Children press this large button on a toy robot's crown to start a drawing, often much harder than they need to. Heights are from the circuit board below: the switch's plunger stands 5 mm high at the centre, clicks after 0.25 mm at 3.5 N and is solid after 0.7 mm; the crown's opening is 26.8 mm across, with its rim 15 mm up and tilted by 2.5° down toward the front, and its guide collar ends 9.9 mm up. A rib 1.2 mm wide hangs 2 mm below the collar at the front, from 13.7 mm off the centre outward, the board is bare from 11 to 15 mm to the left and right, there is room for a radius of 15.5 mm under the collar, and 100,000 buttons are needed a year.

The switch must click every time, but never take a child's full push. So the button has its own stop: two legs of 3.6 × 1.3 mm, 12.8 mm to each side. They land on the board after 1.15 mm. Of that, 0.3 mm is clearance over the plunger, 0.25 mm brings the click and 0.6 mm is overtravel, so a switch with 1.1 mm of travel still has 0.25 mm left.

The long overtravel is for a push at the left or right edge. There the button tips, with its far flange against the collar, and the middle sinks only about half as far as the near leg. Legs that landed after 0.75 mm, to suit the present switch, would stop the plunger about 0.1 mm down, short of the click. After 1.15 mm it is 0.3 mm down (1.15 × 14.7 / 28.15 − 0.3), just past the click.

This asks for a change to two neighbours. The circuit board's designer is asked for a switch with the same height and click but 1.1 mm of travel. The present one must not be used with these legs: it would be solid after 1 mm of the button's stroke, before they land. The crown's designer is asked for a rib that hangs 3 mm below the collar instead of 2: a push at the front edge sinks the flange there by about 2 mm (1.15 × 29.4 / 16.5), which would take the notch off the present rib and let the button turn.

It is a hollow cap moulded in ABS, with a wall of about 1.2 mm and a domed top of 1.5 mm that rises 2.3 mm above the rim. A 1 mm web runs across the inside from leg to leg and carries the stem, so a push in the middle goes to the legs.

A 29.4 mm flange under the collar keeps the button in. A notch in it, 1.6 mm wide, takes the rib and stops rotation. The mould parts under the flange, and the gate is hidden there.

The model, in CadQuery:

```python
"""Draw button. Its axis is x = y = 0, and the front is toward -Y. Heights are from the desk here: the circuit board's top is at z = 108.6."""

import math
import cadquery as cq

DRAFT = 0.6  # degrees, on bosses, ribs and bores
SIDES = (-1, 1)  # left and right, as seen from the front
DRAW_BUTTON = dict(d=26.4, rim=123.6, rise=2.3, tilt=2.5, seat=118.5, reach=12.8)  # reach: the legs' distance
BUTTON_WALL = 1.2
BUTTON_FLANGE = 1.2
BUTTON_LIP = 1.5
BUTTON_STEM = (3.4, 1)
BUTTON_GAP, BUTTON_LEG, BUTTON_FILLET, OVERTRAVEL = 0.3, (3.6, 1.3), 0.6, 0.6  # the overtravel lets a push at the edge click too, and needs a switch with 1.1 mm of travel
BOARD_T = 1.6
MAIN_Z = 107
TACT_H = 5
TACT_CLICK = 0.25
STEM_Z = MAIN_Z + BOARD_T + TACT_H + BUTTON_GAP
BUTTON_STROKE = BUTTON_GAP + TACT_CLICK + OVERTRAVEL


def lean(length, draft=DRAFT):
    return abs(length) * math.tan(math.radians(draft))


def post(d, tip, root, draft=DRAFT):
    """A round boss or core pin on the axis, d across at its tip and wider down toward its root."""
    high, top, down = tip - root, cq.Vector(0, 0, tip), cq.Vector(0, 0, -1)
    if not draft:
        return cq.Workplane(obj=cq.Solid.makeCylinder(d / 2, high, top, down))
    return cq.Workplane(obj=cq.Solid.makeCone(d / 2, d / 2 + lean(high, draft), high, top, down))


def slab(length, width, tip, root, angle=0, draft=DRAFT):
    """A rib or core blade along z, length x width at its tip."""
    x, y, z = tip
    high = z - root
    along = (math.cos(math.radians(angle)), math.sin(math.radians(angle)), 0)
    foot = cq.Plane(origin=(x, y, root), xDir=along, normal=(0, 0, math.copysign(1, high)))
    return (
        cq.Workplane(foot)
        .rect(length + 2 * lean(high, draft), width + 2 * lean(high, draft))
        .extrude(abs(high), taper=draft)
    )


def button(d, rim, rise, tilt, seat, reach):
    """A hollow cap with a domed top that follows the crown, a flange under its collar and a stem onto the switch. Two legs land on the board past the click, before the switch's rubber plunger is solid."""
    ball = ((d / 2) ** 2 + rise**2) / (2 * rise)
    drop, lean_back = ball - rise, math.radians(tilt)
    centre = cq.Workplane("YZ", origin=(0, drop * math.sin(lean_back), rim - drop * math.cos(lean_back)))
    low = seat - BUTTON_FLANGE

    # two pockets with round corners, and the stem's web between them
    hollow = (
        post(d - 0.3 - 2 * BUTTON_WALL, rim + 5, low - 1)
        .intersect(centre.sphere(ball - 1.5))
        .cut(slab(2 * d, BUTTON_STEM[1], (0, 0, STEM_Z), rim + 5))
    )
    hollow = hollow.edges().filter(lambda e: e.Center().z > low).fillet(BUTTON_FILLET)

    cap = (
        post(d - 0.2, rim + 5, seat)
        .intersect(centre.sphere(ball))
        .union(post(d + 2 * BUTTON_LIP, seat, low, 0))
        .cut(cq.Workplane("XY", origin=(0, -d / 2 - 2, low)).box(1.6, 3.4, 5))  # notch for the collar's rib
        .cut(hollow)
    )

    # stem and legs
    cap = cap.union(slab(2 * reach, BUTTON_STEM[1], (0, 0, STEM_Z), low))
    cap = cap.union(slab(*BUTTON_STEM, (0, 0, STEM_Z), rim + 5, 90).intersect(centre.sphere(ball - 0.7)))
    for s in SIDES:
        cap = cap.union(slab(*BUTTON_LEG, (s * reach, 0, MAIN_Z + BOARD_T + BUTTON_STROKE), low, 90))
    return cap


result = button(**DRAW_BUTTON)
```
